This plate holds an upright roller track to the rear wall of a pallet truck. The track guides the rising forks, and one of its rollers tries to pull it off the wall.

- x outward from the truck's centre, y backward from the wall's rear face, z from the floor.
- Track: its outer side is a flat face at x 309, from y 0 to 60 and z 110 to 560.
- Wall: seven M8 threads at x 325, the first at z 123, then every 65 mm. The screws are 25 mm long with 13 mm heads.
- Pull: about 5 kN away from the wall, at x 289, anywhere from z 160 to 515.

The track is set parallel to its twin on assembly, so allow a little adjustment. Dry indoor use; 600 a year, the same plate left and right.

The pull acts 36 mm inboard of the screws, so the plate works as a lever: its outer edge presses on the wall and the screws hold against it. With that edge at x 347, the screws near the roller together see 5 x (347 - 289)/(347 - 325) = 13 kN. A narrower plate would raise that figure, hence 38 mm of width.

I cut it by laser from 7.94 mm S235 plate. It runs the full 450 mm of the track and is welded along it, so the pull spreads to several screws wherever the roller stands.

A square edge is not good enough for that weld. Plate and track are flush at the wall, so a fillet fits only on the rear, and the pull opens it at its root: 5 kN x 20 mm = 100 N m, which over 130 mm of a 5 mm throat is about 185 MPa at every full lift, and would crack it in time. So the edge at x 309 has a 45 degree bevel, 3.5 mm deep, milled on both faces alike. Welded through from both sides, ground flush at the wall and backed by the rear fillet, the joint sees about 73 MPa.

The holes are 9 mm, which gives the M8 screws 0.5 mm each way to set the track. They lie 16 mm from the track's face. That leaves 9.5 mm beside each screw head for the weld. With the same hole row and bevel on either face, one flat plate serves both sides.

The part in CadQuery (millimetres):

```python
"""Guide foot, drawn lying flat: x is the truck's x, y is the height above the floor, and z is the plate's thickness."""

import cadquery as cq

T8 = 7.94
CLEAR = {3: 3.4, 4: 4.5, 5: 5.5, 6: 6.6, 8: 9, 10: 11, 12: 13.5}
GUIDE_X = 279
GUIDE_Z = 110
GUIDE_L = 450
GUIDE_D = 30
GUIDE_SCREWS = [(GUIDE_X + GUIDE_D + 16, GUIDE_Z + 13 + 65 * k) for k in range(7)]
WELD_BEVEL = 3.5  # on both faces, so that the joint with the track is welded through

foot = (
    cq.Workplane("XY", origin=(GUIDE_X + GUIDE_D, GUIDE_Z, 0))
    .box(38, GUIDE_L, T8, centered=False)
    .edges("|Y and <X")
    .chamfer(WELD_BEVEL)  # the edge against the track
    .faces(">Z")
    .workplane(origin=(0, 0, 0))
    .pushPoints(GUIDE_SCREWS)
    .hole(CLEAR[8])
)

result = foot
```
